This is the magnetic core of a cone-shaped squirrel-cage rotor. It turns in a stator 60 mm long with 24 slots, whose bore narrows from 80 to 54 mm, with a radial gap of 0.35 mm when running; at rest it stands 2 mm back toward the wide end. It sits on a shaft seat of 26.05 mm. An aluminium cage is cast into it, with end rings between radii of 18 and 26.5 mm. It runs at 3,380 rpm on two poles or 800 rpm on eight, at 60 Hz, and must start from rest in any position. The yearly need is 1,500.

The field alternates in the iron, so the core is stacked from 0.5 mm electrical sheet, about 120 to a rotor. That is 180,000 sheets a year, which pays for a stamping die that also interlocks them.

The finished cone is 79.3 to 53.3 mm, 0.35 mm a side under the stator's bore. It is ground only after the cage is cast in and the core is on its shaft, since the gap depends on its running true.

There are 19 slots for the bars, because a number equal to the stator's 24 would let the rotor stick at standstill. Each sheet is turned a little against the last, 15° in all, which is one stator slot and smooths the pull. The slots lie between radii of 18.5 and 25.5 mm, so they fit under the cone's small end and leave 5.5 mm of iron around the shaft. The teeth between them keep an even 4.14 mm. A 1.4 mm neck opens each slot to the cone.

The part in CadQuery (millimetres):

```python
"""Rotor core."""

import math
import cadquery as cq

EDGE = 0.5  # radial height of the slope from a slot's head to its neck
STATOR_L = 60
BORE_FRONT = 80
BORE_REAR = 54
AIR_GAP = 0.35
SLOTS = 24
BARS = 19
BAR_R = (18.5, 25.5)
BAR_NECK = 1.4
ROTOR_TOOTH = 4.2  # square to a slot's middle line, which makes 4.14 across the tooth itself
SKEW = 360 / SLOTS
CORE_SEAT_D = 26


def tan(degrees):
    return math.tan(math.radians(degrees))


def bar_slots():
    """The rotor's slots: deep bars between parallel teeth, with a neck that is open to the cone, skewed by one stator slot"""
    low, high = BAR_R
    foot, head = (r * tan(180 / BARS) - ROTOR_TOOTH / 2 for r in BAR_R)
    side = [(low, foot), (high, head), (high + EDGE, BAR_NECK / 2), (BORE_FRONT / 2 + 1, BAR_NECK / 2)]
    corners = side + [(x, -y) for x, y in side[::-1]]
    section = (
        cq.Sketch()
        .polygon(corners[::-1] + corners[-1:])
        .vertices("<X")
        .fillet(1)
        .reset()
        .vertices(">Y or <Y")
        .fillet(0.8)
        .reset()
    )
    slot = cq.Workplane("XY").placeSketch(section).twistExtrude(STATOR_L, SKEW).val()
    return cq.Workplane("XY").polarArray(0, 0, 360, BARS).eachpoint(lambda loc: slot.moved(loc), True)


def rotor_cone():
    return (
        cq.Workplane("XZ")
        .polyline(
            [
                (CORE_SEAT_D / 2, 0),
                (BORE_FRONT / 2 - AIR_GAP, 0),
                (BORE_REAR / 2 - AIR_GAP, STATOR_L),
                (CORE_SEAT_D / 2, STATOR_L),
            ]
        )
        .close()
        .revolve(360, (0, 0, 0), (0, 1, 0))
    )


result = rotor_cone().cut(bar_slots())
```
